We need the fixed axle for the rear wheels of a 200 kg driverless floor scrubber; 400 a year.

Datum is the outer face of an upright steel plate, 10 mm thick, with a 16 mm hole. The bought wheel runs on two sealed bearings 6004 (20 × 42 × 12 mm), kept 12 mm apart by a loose sleeve. The inner bearing's near face must lie 7 mm out from the plate, and the tyre's middle then lies 27.5 mm out. A washer, 34 mm across with a 9 mm hole, closes the outer end and must clamp both inner rings. Behind the plate, 40 mm are free.

Each wheel carries up to 700 N at rest; count on double that over floor joints. The floor is wet, and the wheel must come off without disturbing the axle.

The axle is a cantilever from one plate, so I turn it from C45 bar and zinc plate it against the wet.

A 26 mm collar, 7 mm long, seats on the plate and sets the inner bearing's place. Behind it an M16 thread passes through the hole and takes a lock nut. The thread ends in a 13 mm undercut, 4 mm long, so the collar can seat fully. That is the weakest section: 1,400 N × 27.5 mm gives 38.5 N m, or about 180 MPa even if the clamped collar helps nothing. This is roughly half of the steel's yield.

The 20 mm journal is 35.5 mm long, while bearings and sleeve make 36 mm. The end washer therefore clamps the inner rings and never bottoms on the axle. An M8 hole, 20 mm deep, takes its screw, so the wheel comes off from outside. Journal and shoulder are turned in one chucking, which keeps them square.

The collar has two flats, 22 mm across, for a spanner that holds the axle before the wheel goes on. Round all over, the axle would spin with the lock nut, and a grip on the journal would spoil the bearings' seat. The flats run the collar's whole length, so a spanner thicker than 7 mm fits too: it clears the journal by 1 mm on each side. The inner ring keeps at least three quarters of its seat on the shoulder.

CAD program (FreeCAD, mm):

```python
"""Stub axle. z = 0 is the shoulder under the inner bearing."""

import FreeCAD as App
import Part
from FreeCAD import Vector

WHEEL_X = 212
BEARING_BORE = 20
BEARING_W = 12
BEARING_GAP = 12
RAIL = 30
RAIL_X = 180
HANGER_T, HANGER_X = 10, RAIL_X + RAIL / 2
COLLAR_FLATS = 22  # across, for the spanner that holds the axle against its lock nut


def stepped(start, *steps, edge):
    """The half section of a turned piece along z: (diameter, length) steps from start, with both ends chamfered."""
    points, z = [], start
    for d, length in steps:
        points += [(d / 2, z), (d / 2, z + length)]
        z += length
    (first, _), (last, _) = points[0], points[-1]
    points = [(first - edge, start), (first, start + edge), *points[1:-1], (last, z - edge), (last - edge, z)]
    points += [(0, z), (0, start)]
    return Part.Face(Part.makePolygon([Vector(x, 0, z) for x, z in points + points[:1]]))


JOURNAL = 2 * BEARING_W + BEARING_GAP

collar = WHEEL_X - HANGER_X - HANGER_T
profile = stepped(-collar - 32, (16, 28), (13, 4), (26, collar), (BEARING_BORE, JOURNAL - 0.5), edge=1)
axle = profile.revolve(Vector(0, 0, 0), Vector(0, 0, 1), 360)
# only the collar is wide enough to be cut
axle = axle.common(Part.makeBox(COLLAR_FLATS, 30, 100, Vector(-COLLAR_FLATS / 2, -15, -50)))
axle = axle.cut(Part.makeCylinder(4, 20, Vector(0, 0, JOURNAL - 0.5 - 20)))

result = axle
Part.show(result)
```
